A robot's steel box beam stands on an injection press by two feet, and this one lies under the overhang. From the foot's centre, the press offers four M14 threads at ±260 mm across the beam and ±50 mm along it, and a 12 mm pin at 260 mm across, on the centreline. The beam's side walls have their outer faces at ±226 mm, and the screws must go in from above with the beam in place.

The load is 14 kN downward, with a roll moment of 1.7 kN m when the robot's arm is out. The underside must lie level with the other foot, 795 mm from the rear screws to this foot's centre. The room under the side walls is 20 mm high. Forty are made a year.

The screws lie outside the beam, so the foot has to pass under both side walls and stick out. A flat bar of S235, 580 x 160 x 20 mm when finished, does this; it is sawn from 160 x 25 mm bar and welded in, with the spare 5 mm below. Welding pulls it out of level, so its underside is faced down to 20 mm together with the other foot's afterwards, and the holes are made then.

Each ear reaches 64 mm past the wall, and its screws stand 34 mm from it, which leaves room for a head and washer. If one side took half the weight and the whole roll, 7 + 1.7 / 0.52 = 10.3 kN would act at the screws. Over 34 mm that is 350 N m, or 33 MPa in the 160 x 20 mm section.

The four holes are 15.5 mm for M14. The pin's hole is reamed to 12 mm and has a lead-in below, where the pin enters.

CAD program (build123d, mm):

```python
"""Front foot."""

from functools import cache
from build123d import *

X, Y, Z = Vector(1, 0, 0), Vector(0, 1, 0), Vector(0, 0, 1)
SIDES = (-1, 1)
CLEARANCE = {3: 3.4, 4: 4.5, 5: 5.5, 6: 6.6, 8: 9, 10: 11, 14: 15.5}
LEAD_IN = 0.5
FOOT_L = 160
FOOT_T = 20
FOOT_PIN_D = 12
FRONT_FOOT_W = 580
FRONT_FOOT_BOLTS = [(i * 260, j * 50) for i in SIDES for j in SIDES]
FRONT_FOOT_PIN = (260, 0)
LOW = (Align.CENTER, Align.CENTER, Align.MIN)


def on(point, way=Z, x=None):
    """The place at a point whose z points along `way`."""
    return Location(Plane(origin=point, x_dir=x or (Y if abs(way.X) > 0.9 else X), z_dir=way))


def flat(points, z=0, offset=(0, 0)):
    return [(x + offset[0], y + offset[1], z) for x, y in points]


def boss(points, way, d, length, mode=Mode.ADD):
    with Locations(*[on(p, way) for p in points]):
        Cylinder(d / 2, length, align=LOW, mode=mode)


def drill(points, way, d, depth):
    boss(points, way, d, depth, Mode.SUBTRACT)


def lead_in(point, way, d, size=LEAD_IN):
    with Locations(on(point, way)):
        Cone(d / 2 + size, d / 2, size, align=LOW, mode=Mode.SUBTRACT)


def dowel_hole(points, way, d, depth):
    """A reamed hole with its lead-in."""
    drill(points, way, d, depth)
    for point in points:
        lead_in(point, way, d)


def beam_foot(width, bolts, pin):
    with BuildPart() as foot:
        Box(width, FOOT_L, FOOT_T, align=LOW)
        drill(flat(bolts), Z, CLEARANCE[14], FOOT_T)
        dowel_hole(flat([pin]), Z, FOOT_PIN_D, FOOT_T)
    return foot.part


@cache
def make_front_foot():
    return beam_foot(FRONT_FOOT_W, FRONT_FOOT_BOLTS, FRONT_FOOT_PIN)


result = make_front_foot()
```
